- Guides an SFF-8087 cable plug into a drive socket on a circuit board and holds its latch.
- Datum: x = 0 is 0.8 in front of the contact housing's face, positive toward the plug; y from the socket's centre line; z from the board's top.
- Plug: needs a mouth 17.8 wide with its roof's underside at z 8.7. Two catches rise through the roof at x 8.5, y ±2.75, each needing an opening 0.8 long and 2.2 wide.
- Housing: 6.5 high, reaching back to x −11.2. Its floor, 17.7 wide, runs forward to x 9.2 between z 0.5 and 1.1.
- Board: 1.57 thick, with 1.1 plated holes at x 2.1, 5.4 and 8.7, y ±9.05. Up to 2.67 is free behind it.
- The next socket is 22 away.
- Load: a 50 N yank on the latched cable, toward +x.
- Two per card, so 200,000 a year.

The yank has to reach the board without loading the contacts, so the shell is soldered down by its own six legs. Brass C260 strip, 0.3 thick and tinned, takes solder well and folds cleanly in a progressive die.

The roof and two side walls leave 17.8 inside, so the housing's floor centres the shell with 0.05 a side. Each leg is 0.8 wide, lies in the plane of its wall and ends 0.7 behind the board. If the rear pair alone resists tipping, each leg takes 50 × 8.85 / 6.6 / 2 = 34 N, or 140 MPa.

The latch windows leave a bar 0.9 wide at the roof's front edge. With 25 N in the middle of its 2.2 span it sees 170 MPa. A pressed rib, 0.2 high, stiffens the roof just behind the windows.

A stepped tongue, 10 wide, runs back over the housing and stays 0.6 clear of it. Slits beside its root free the bend.

The part in FreeCAD (millimetres):

```python
"""Socket shell. x and y are as in the brief, but z = 0 is the roof's underside, 8.7 above the board's top."""

import math
import FreeCAD as App
import Part
from FreeCAD import Vector

SHELL_L, SHELL_W, SHELL_H, SHELL_T, SHELL_R = 9.8, 18.4, 9, 0.3, 0.3
LEG_X = (2.1, 5.4, 8.7)
LEG_W = 0.8
LEG_L = 2.3
WINDOWS, WINDOW, WINDOW_R = [(8.5, -2.75), (8.5, 2.75)], (0.8, 2.2), 0.35
RIB_X, RIB_L, RIB_W, RIB_H = 7, 12, 0.5, 0.2
HOOD_W, HOOD_SLIT = 10, (1.4, 0.4)
HOOD_STEPS = [(-12, 3), (-48, 0.6), (60, 1.3)]  # bend, then straight length; the foot stays clear of the housing

SIDE = SHELL_W / 2 - SHELL_T - SHELL_R  # where the roof ends and the wall bends begin

X, Y, Z = Vector(1, 0, 0), Vector(0, 1, 0), Vector(0, 0, 1)


def round_box(box, radius, along, side=None):
    """Fillet a box's edges along one axis: all four, or the two farthest to one side."""
    edges = [e for e in box.Edges if e.tangentAt(e.FirstParameter).cross(along).Length < 1e-6]
    if side is not None:
        edges = sorted(edges, key=lambda e: e.CenterOfMass.dot(side))[-2:]
    return box.makeFillet(radius, edges)


def shell_roof():
    slit_l, slit_w = HOOD_SLIT
    slit_y = (HOOD_W + slit_w) / 2
    slits = [
        round_box(Part.makeBox(slit_l, slit_w, SHELL_T, Vector(0, y - slit_w / 2, 0)), 0.15, Z, X)
        for y in (-slit_y, slit_y)
    ]
    window_l, window_w = WINDOW
    windows = [
        round_box(
            Part.makeBox(window_l, window_w, SHELL_T, Vector(x - window_l / 2, y - window_w / 2, 0)),
            WINDOW_R,
            Z,
        )
        for x, y in WINDOWS
    ]
    # the rib's foot runs on below its sloping sides, into the sheet when raised
    foot_w, foot_l = RIB_W + 2 * RIB_H, RIB_L + 2 * RIB_H
    rib = Part.makeBox(foot_w, foot_l, 2 * RIB_H, Vector(RIB_X - foot_w / 2, -foot_l / 2, -RIB_H))
    rib = round_box(rib, 2 * RIB_H, Z)
    top = max(rib.Faces, key=lambda f: f.CenterOfMass.z)
    rib = rib.makeChamfer(RIB_H, top.Edges)

    roof = Part.makeBox(SHELL_L, 2 * SIDE, SHELL_T, Vector(0, -SIDE, 0))
    for opening in slits + windows:
        roof = roof.cut(opening)
    return roof.fuse(rib.translated(Vector(0, 0, SHELL_T))).cut(rib)


def shell_wall():
    """The wall on the +Y side, with its bend and legs."""
    wall = SHELL_H - SHELL_T - SHELL_R
    inside, bottom = SHELL_W / 2 - SHELL_T, SHELL_T - SHELL_H
    legs = [
        round_box(
            Part.makeBox(LEG_W, SHELL_T, LEG_L, Vector(x - LEG_W / 2, inside, bottom - LEG_L)),
            0.3,
            Y,
            -Z,
        )
        for x in LEG_X
    ]
    flat = round_box(Part.makeBox(SHELL_L, SHELL_T, wall, Vector(0, inside, bottom)), 0.2, Y, -Z)

    outer, diagonal = SHELL_R + SHELL_T, math.sqrt(0.5)

    def point(y, z):
        return Vector(0, SIDE + y, z - SHELL_R)

    outline = Part.Wire([
        Part.Arc(
            point(0, SHELL_R), point(SHELL_R * diagonal, SHELL_R * diagonal), point(SHELL_R, 0)
        ).toShape(),
        Part.LineSegment(point(SHELL_R, 0), point(outer, 0)).toShape(),
        Part.Arc(
            point(outer, 0), point(outer * diagonal, outer * diagonal), point(0, outer)
        ).toShape(),
        Part.LineSegment(point(0, outer), point(0, SHELL_R)).toShape(),
    ])
    bend = Part.Face(outline).extrude(Vector(SHELL_L, 0, 0))
    return flat.multiFuse(legs + [bend])


def hood_step(x, z, start, angle, length):
    """A bend and the flat beyond it, from the sheet's underside at (x, z), and where that flat ends."""
    pivot = SHELL_T + SHELL_R if angle > 0 else -SHELL_R
    a0 = math.radians(start)
    a1 = math.radians(start + angle)
    middle = (a0 + a1) / 2
    cx, cz = x + pivot * math.sin(a0), z + pivot * math.cos(a0)

    def point(a, height, along=0):
        reach = height - pivot
        return Vector(
            cx + reach * math.sin(a) - along * math.cos(a),
            -HOOD_W / 2,
            cz + reach * math.cos(a) + along * math.sin(a),
        )

    end = point(a1, 0, length)
    outline = Part.Wire([
        Part.Arc(point(a0, 0), point(middle, 0), point(a1, 0)).toShape(),
        Part.LineSegment(point(a1, 0), end).toShape(),
        Part.LineSegment(end, point(a1, SHELL_T, length)).toShape(),
        Part.LineSegment(point(a1, SHELL_T, length), point(a1, SHELL_T)).toShape(),
        Part.Arc(point(a1, SHELL_T), point(middle, SHELL_T), point(a0, SHELL_T)).toShape(),
        Part.LineSegment(point(a0, SHELL_T), point(a0, 0)).toShape(),
    ])
    step = Part.Face(outline).extrude(Vector(0, HOOD_W, 0))
    return step, (end.x, end.z)


wall = shell_wall()
shell = shell_roof().fuse(wall).fuse(wall.mirror(Vector(0, 0, 0), Y))

end, heading = (0, 0), 0
for angle, length in HOOD_STEPS:
    step, end = hood_step(*end, heading, angle, length)
    shell = shell.fuse(step)
    heading += angle

result = shell.removeSplitter()
Part.show(result)
```
